Nine tufts of nylon filament, each 2.6 mm thick and stapled in, sweep the floor from this hub out to a radius of 57 mm; evenly spaced, they must leave it at z 6.2 (mm above the floor) and slope down by 15°. The hub turns at 125 rpm in a well 36 mm across with its roof at z 19. It hangs on a split square post, 5 mm wide, below a shaft flange at z 16.8; the post's barbs measure 5.9 mm across, hook under a face at z 6.6 and need room down to z 4. It is pulled off by hand when worn, and must clear the floor by at least 2 mm. Two go in each robot, so 400,000 a year.

Staples bite into the wall of each hole and the hub is snapped on and off, so the material must be tough rather than hard: polypropylene.

The hub is 30 mm across, which leaves nearly 3 mm to the well for hair to pass, and its underside is at z 3. It is a shallow cup with a 2 mm floor and rim. Behind the rim a boss, 4.4 mm wide, backs each tuft, so that a 2.5 mm hole can go 6 mm deep and stay blind.

Holes that slope at 15° in nine directions would each need a slide. The hub is moulded plain and drilled on an indexing jig instead.

The square socket in the middle is 5.36 mm at its mouth with a 45° lead-in, and narrows to a ledge at z 6.6. A wider round opening below the ledge leaves room for the barbs.

The part in OpenSCAD (millimetres):

```openscad
// Brush hub.

$fn = 96;

DRAFT = 1;
THIN = 1.5;  // wall behind the blind end of a tuft's hole
TUFTS = 9;
TUFT_HOLE = 2.5;
TUFT_DIP = 15;
TUFT_Z = 6.2;
BRUSH_HUB_D = 30;
BRUSH_HUB_Z = 3;
BRUSH_RIM = 2;
BRUSH_RIM_Z = 10.2;
TUFT_DEEP = 6;
TUFT_BOSS = 4.4;
POST = 5;
POST_CATCH_Z = 6.6;
POST_ROOT_Z = 16.8;

rim_r = BRUSH_HUB_D / 2;
socket_r = POST / 2 + 2.5;
top_z = POST_ROOT_Z - 0.1;
rim_round = 1.2;
eps = 0.01;

function lean(high, draft = DRAFT) = high * tan(draft);

module around(count) {
    for (k = [0 : count - 1]) rotate([0, 0, 360 * k / count]) children();
}

// A rounded pad from x0 to x1, narrowing by the draft on its way up.
module oblong_pad(x0, x1, wide, r, z0, z1) {
    hull()
        for (x = [x0 + r, x1 - r], y = [-wide / 2 + r, wide / 2 - r])
            translate([x, y, z0])
                cylinder(h = z1 - z0, r1 = r, r2 = r - lean(z1 - z0));
}

// A square pocket, wide across at its mouth z0, narrowing down to z1.
module square_pocket(wide, z0, z1, draft) {
    low = wide - 2 * lean(z0 - z1, draft);
    high = wide + 2 * lean(eps, draft);
    translate([0, 0, z1])
        linear_extrude(height = z0 - z1 + eps, scale = high / low)
            square(low, center = true);
}

module hub_section() {
    // The rim's outside leans out by 0.1 over its height
    a = atan(0.1 / (BRUSH_RIM_Z - BRUSH_HUB_Z));
    round_x = rim_r - rim_round * (1 - sin(a)) / cos(a);
    round_z = BRUSH_HUB_Z + rim_round;
    steps = 24;

    polygon(concat(
        [[socket_r - 0.6, BRUSH_HUB_Z]],
        [for (i = [0 : steps])
            let (t = -90 + (90 - a) * i / steps)
            [round_x + rim_round * cos(t), round_z + rim_round * sin(t)]],
        [
            [rim_r + 0.1, BRUSH_RIM_Z],
            [rim_r - BRUSH_RIM, BRUSH_RIM_Z],
            [rim_r - BRUSH_RIM - 0.1, BRUSH_HUB_Z + 2],
            [socket_r + 1.1, BRUSH_HUB_Z + 2],
            [socket_r, POST_CATCH_Z + 2],
            [socket_r - 0.15, top_z],
            [0, top_z],
            [0, POST_CATCH_Z],
            [socket_r - 0.8, POST_CATCH_Z]
        ]
    ));
}

module brush_hub_moulding() {
    difference() {
        union() {
            rotate_extrude() hub_section();
            // A boss behind the rim for each tuft's blind hole
            around(TUFTS)
                oblong_pad(rim_r - TUFT_DEEP - THIN, rim_r - 1, TUFT_BOSS, 1,
                           BRUSH_HUB_Z + 1, BRUSH_RIM_Z);
        }
        square_pocket(POST + 0.36, top_z, POST_CATCH_Z - eps, 0.6);
        square_pocket(POST + 1.2, top_z, top_z - 0.6, 45);
    }
}

difference() {
    brush_hub_moulding();
    around(TUFTS)
        translate([BRUSH_HUB_D / 2, 0, TUFT_Z])
            rotate([0, TUFT_DIP - 90, 0])
                translate([0, 0, -1])
                    cylinder(h = TUFT_DEEP + 1, d = TUFT_HOLE);
}
```
